- Holds the battery of a small desk device between its motor and its dome, and passes the dome's load down to the frame.
- Datum: plane of the frame's four pillar tops, z = 0, centred between them.
- Pillars: x ±19.5, y ±22, 7.2 mm across, each with a tapered 4 mm peg 1.4 mm high.
- Dome: four bosses, 3.9 mm across, end at z 9.5 above the pillars. A 2 mm screw runs up through each pillar into its boss.
- Battery: soft pouch, 52 × 34 × 10 mm, long side along x, 36 g, on a 1 mm adhesive pad. It may swell with age and must not meet sharp edges.
- Room: motor top at z -1.5; dome's inside at 33.8 mm radius or more.
- Load: 100 N on the dome, shared by four points.
- Quantity: 50,000 yearly.

The tray does two jobs: a shallow box for the pouch and four spacers for the dome. Both draw in one direction, so it is a plain ABS moulding without slides.

The box has a 1.5 mm floor and leaves 0.3 mm round the pouch. Its sides stop at z 5.5, so they locate the lower part of the cell and leave the upper part free to swell. The inside corners of the floor are rounded. So is the inner top edge of the sides, by 0.5 mm all the way along: left square, it would be a sharp corner about 0.4 mm from the pouch, which can press on it when it swells or shifts.

Four ears, 3 mm high and 6.6 mm wide, reach out from the long sides to the pillars. Tapered sockets underneath drop over the pegs. From the ears, sleeves of 4.4 mm rise to z 9.5 and meet the dome's bosses, with a 2.3 mm hole for the screw.

Each sleeve carries 25 N. The ring where it meets the 3.9 mm boss has about 8 mm², so the pressure is near 3 MPa. The outermost corners stay at least 1 mm inside the dome.

CAD program (OpenSCAD, mm):

```openscad
// Cell tray.

$fn = 96;

DRAFT = 1.0;
RIB_DRAFT = 0.6;
PLAY = 0.2;  // across what goes into a moulding
ROOT_ROUND = 0.5;  // in inside corners
CLEAR_D = 2.3;
BOSS_D = 4.4;
PILLAR_X = 19.5;
PILLAR_Y = 22.0;
PILLAR_Z = 46.5;
PILLAR_PEG_D = 4.0;
DOME_BOSS_Z = 56.0;
CELL_SIZE = [52.0, 34.0, 10.0];
TRAY_T = 1.5;
TRAY_H = 5.5;
TRAY_PLAY = 0.3;
TRAY_EAR_W = 6.6;
TRAY_ROUND = 1.0;
TRAY_FOOT_H = 3.0;
TRAY_LIP_ROUND = 0.5;  // on the sides' inner top edge
eps = 0.01;

function corners(x, y) = [[x, y], [-x, y], [-x, -y], [x, -y]];

function arc(centre, r, from, to, steps = 24) =
    [for (i = [0 : steps])
        let (a = from + (to - from) * i / steps)
        centre + r * [cos(a), sin(a)]];

PILLARS = corners(PILLAR_X, PILLAR_Y);

inside = [for (i = [0, 1]) CELL_SIZE[i] + 2 * TRAY_PLAY];
core = [for (size = inside) size / 2 - TRAY_ROUND];  // centres of the corner rounds

// The pocket's side from floor to rim, as [distance from the core, z]
root_x = TRAY_ROUND - ROOT_ROUND * (1 - sin(DRAFT)) / cos(DRAFT);
lip_x = TRAY_ROUND + (TRAY_LIP_ROUND
    + (TRAY_H - TRAY_T - TRAY_LIP_ROUND) * sin(DRAFT)) / cos(DRAFT);
pocket_side = concat(
    arc([root_x, TRAY_T + ROOT_ROUND], ROOT_ROUND, -90, -DRAFT),
    // The pouch can press on the sides' inner top edge when it swells
    arc([lip_x, TRAY_H - TRAY_LIP_ROUND], TRAY_LIP_ROUND, 180 - DRAFT, 90),
    [[lip_x, TRAY_H + eps]]
);

// A boss or a core pin: d across at its tip, and wider by its draft toward its root.
module post(d, z_tip, z_root, draft = RIB_DRAFT) {
    height = z_tip - z_root;
    translate([0, 0, z_root])
        cylinder(h = height, r1 = d / 2 + height * tan(draft), r2 = d / 2);
}

// A block with round corners about the given centres, narrower toward its top.
module drafted(centres, r, height) {
    hull()
        for (at = centres)
            translate(at)
                cylinder(h = height, r1 = r, r2 = r - height * tan(DRAFT));
}

module pocket_section(half) {
    last = len(pocket_side) - 1;
    polygon(concat(
        [for (p = pocket_side) [half + p.x, p.y]],
        [for (i = [last : -1 : 0]) [-half - pocket_side[i].x, pocket_side[i].y]]
    ));
}

module pocket() {
    rotate([90, 0, 0])
        linear_extrude(height = 2 * core.y, center = true)
            pocket_section(core.x);
    rotate([90, 0, 90])
        linear_extrude(height = 2 * core.x, center = true)
            pocket_section(core.y);
    for (at = corners(core.x, core.y))
        translate(at)
            rotate_extrude()
                polygon(concat([[0, TRAY_T]], pocket_side, [[0, TRAY_H + eps]]));
}

difference() {
    union() {
        drafted(corners(core.x, core.y), TRAY_ROUND + TRAY_T, TRAY_H);
        for (x = [-PILLAR_X, PILLAR_X])
            drafted([[x, -PILLAR_Y], [x, PILLAR_Y]], TRAY_EAR_W / 2, TRAY_FOOT_H);
        // Four sleeves reach up to the dome's short bosses
        for (at = PILLARS)
            translate(at)
                post(BOSS_D, DOME_BOSS_Z - PILLAR_Z, TRAY_FOOT_H - eps);
    }
    pocket();
    for (at = PILLARS)
        translate(at) {
            post(PILLAR_PEG_D + PLAY, TRAY_T, -eps, 6);
            post(CLEAR_D, DOME_BOSS_Z - PILLAR_Z + eps, -2 * eps);
        }
}
```
